- A small robot slides on two 10 mm LEDs that point at the floor. This part holds one of them in the deck and sets its height.
- LED: flange 11 across and 2 thick, 13.5 from the flange's back to the tip; two 0.5 mm legs, 2.54 apart, run up through the deck to their wires.
- The tip must end 13.9 below the deck's underside.
- Deck: 5 thick. From below, its hole is 15.4 across for 2.6, then narrows at 45 degrees to 10.6 at the top.
- Load: knocks and pushes of up to 54 N, straight up. Glue may keep the part in place but must not carry this.
- Two a year, for dry indoor use.

The load has to go from the LED's flange into the deck through solid plastic, so I work from those two faces. The flange's back lies 13.9 − 13.5 = 0.4 mm below the deck's underside, and the bush is a 15 mm cylinder built round that plane.

Its upper edge has a 1.2 mm chamfer at 45 degrees, which stops in the deck's funnel. This cone sets the height. Seen from below it covers about 52 mm², so 54 N presses with 1 MPa. The flange bears on the floor of an 11.4 mm pocket, round a 5 mm bore for the legs, at 0.7 MPa.

The pocket is 3 mm deep, so its rim stands 1 mm past the flange and guards it from the side. The bore leaves space round the legs for glue from above.

I print it solid in PLA with the pocket upward; the flange then seats on a clean top face and not on one printed over supports.

The part in build123d (millimetres):

```python
"""Skid bush, drawn with its pocket up, upside down from its place in the deck: the LED's flange bears on z = 0 and +z points to the floor."""

import math
from build123d import *

DISC_T = 5
SEAT_PLAY = 0.2  # a side
WHEEL_D = 65
GEARBOX_H = 23
SKID_Y = 50
SKID_L = 13.5
SKID_FLANGE = (11, 2)
FLOOR_KINK, TYRE_SAG = 4, 0.35  # the change of slope that maze rules allow at a joint, and an allowance for the loaded tyres
SKID_LIFT = round(SKID_Y * math.tan(math.radians(FLOOR_KINK / 2)) + TYRE_SAG, 1)  # above the tyres' plane: in such a hollow the wheels still carry the robot
BUSH_D, BUSH_BORE, BUSH_POCKET = 15, 5, 3
BUSH_SEAT, BUSH_CONE = 2.6, 1.2  # the bush's cone stops in the disc's 45 degree funnel, which sets the skid's height and takes its knocks
AXLE_Z = WHEEL_D / 2
LOWER_TOP = AXLE_Z - GEARBOX_H / 2
LOWER_Z = LOWER_TOP - DISC_T
SKID_Z = SKID_LIFT + SKID_L  # the back of a skid's flange
BUSH_TOP = LOWER_Z + BUSH_SEAT + SEAT_PLAY + BUSH_CONE
DOWN = (Align.CENTER, Align.CENTER, Align.MAX)

with BuildPart() as bush:
    with Locations((0, 0, BUSH_POCKET)):
        Cylinder(BUSH_D / 2, BUSH_POCKET + BUSH_TOP - SKID_Z, align=DOWN)
        chamfer(bush.edges().sort_by(Axis.Z)[0], BUSH_CONE)
        CounterBoreHole(BUSH_BORE / 2, SKID_FLANGE[0] / 2 + SEAT_PLAY, BUSH_POCKET)

result = bush.part
```
